- Visible right-hand end of a hollow wall band; it also holds a reset push button.
- Datum: the end plane shared by backing board, band and frame (x = 0, negative inward), board face (depth 0), mid-height.
- Band: 850 mm high, front face at depth 104; its top and bottom front edges are folds with a 4 mm outer radius.
- A 20 mm square frame post lies against the end plane at depths 82 to 102, with 3.3 mm holes for sheet screws at ±350, depth 92.
- The board takes 4.8 mm wood screws. Brackets occupy heights -270 to -210, -155 to -105 and +75 to +125 there.
- Button: 22.5 mm hole; contacts 30 mm square reach 45 mm inward.
- Load: a thumb on the button. Public, indoors.
- 200 a year.

Visitors see and touch this face, so it has to finish flush with the band. The plate is 850 mm high and reaches to depth 104. Its two front corners are rounded to a 4 mm radius, like the band's folds: left square, each would be a sharp point 1.7 mm proud of the band's rounded edge, where a hand can catch it.

It is held front and back. Two sheet screws go into the frame post at ±350, and two tabs fold onto the board at ±180, each with one wood screw. At 40 mm wide, the tabs fit between the brackets, with 5 mm to spare at the tightest place.

The button sits at height -50 and depth 45. Its contacts then clear the post by 22 mm and the bracket below by 40 mm.

I use 2 mm aluminium 5052, laser cut and folded, with the plate starting at depth 6 beside the tabs so that the bends are free. Cut edges are broken by 0.3 mm before folding and powder coating.

The part in CadQuery (millimetres):

```python
"""End cap."""

import cadquery as cq

MID_Z = 1140                                        # height above the floor
BAND_H, BAND_T, BAND_D = 850, 2, 104
TUBE = 20
FRAME_D = BAND_D - BAND_T - TUBE / 2
CAP_POST_Y, CAP_TAB_Y, CAP_TAB, CAP_HOLE_X = 350, 180, (50, 40), 35
RESET_BUTTON_Z = 1090
BUTTON_D = 45
BUTTON_HOLE = 22.5
CLEAR = {2.9: 3.2, 3: 3.4, 3.5: 4, 4: 4.5, 4.2: 5.2, 4.8: 5.2, 5: 5.5, 6: 6.6, 8: 9}    # clearance holes
EDGE_BREAK = 0.3                                                      # on cut edges that a hand meets, where a piece is too large to tumble


def holes(d, spots, plane="XY", depth=200):
    """Holes square to the plane, reaching depth to both sides of it."""
    return cq.Workplane(plane).pushPoints(spots).circle(d / 2).extrude(depth, both=True)


def break_edges(sheet, t, size):
    """Chamfers both sides of the cut faces that the sheet, t thick, has so far."""
    cut = [
        edge
        for face in sheet.faces().vals()
        if 2 * face.Area() < t * sum(e.Length() for e in face.Edges())
        for edge in face.Edges()
    ]
    rims = [edge for edge in cut if sum(edge.isSame(other) for other in cut) == 1]
    return sheet.newObject(rims).chamfer(size)


cap = (
    cq.Workplane("XY", origin=(0, 0, 3 * BAND_T))
    .box(BAND_T, BAND_H, BAND_D - 3 * BAND_T, centered=(False, True, False))
    .edges("|X").edges(">Z").fillet(2 * BAND_T)     # front corners, flush with the band's folds
)

# Tabs, folded with an inner radius of BAND_T
for s in (-1, 1):
    tab = (
        cq.Workplane("XZ", origin=(0, s * CAP_TAB_Y, 0))
        .moveTo(-CAP_TAB[0], 0)
        .lineTo(-BAND_T, 0)
        .tangentArcPoint((BAND_T, 2 * BAND_T), relative=False)
        .lineTo(BAND_T, BAND_D)
        .lineTo(0, BAND_D)
        .lineTo(0, 2 * BAND_T)
        .tangentArcPoint((-BAND_T, BAND_T), relative=False)
        .lineTo(-CAP_TAB[0], BAND_T)
        .close()
        .extrude(CAP_TAB[1] / 2, both=True)
    )
    cap = cap.union(tab)

cap = break_edges(cap, BAND_T, EDGE_BREAK)

cap = (
    cap
    .cut(holes(CLEAR[4.8], [(-CAP_HOLE_X, s * CAP_TAB_Y) for s in (-1, 1)]))
    .cut(holes(CLEAR[4.2], [(s * CAP_POST_Y, FRAME_D) for s in (-1, 1)], "YZ"))
    .cut(holes(BUTTON_HOLE, [(RESET_BUTTON_Z - MID_Z, BUTTON_D)], "YZ"))
)

result = cap
```
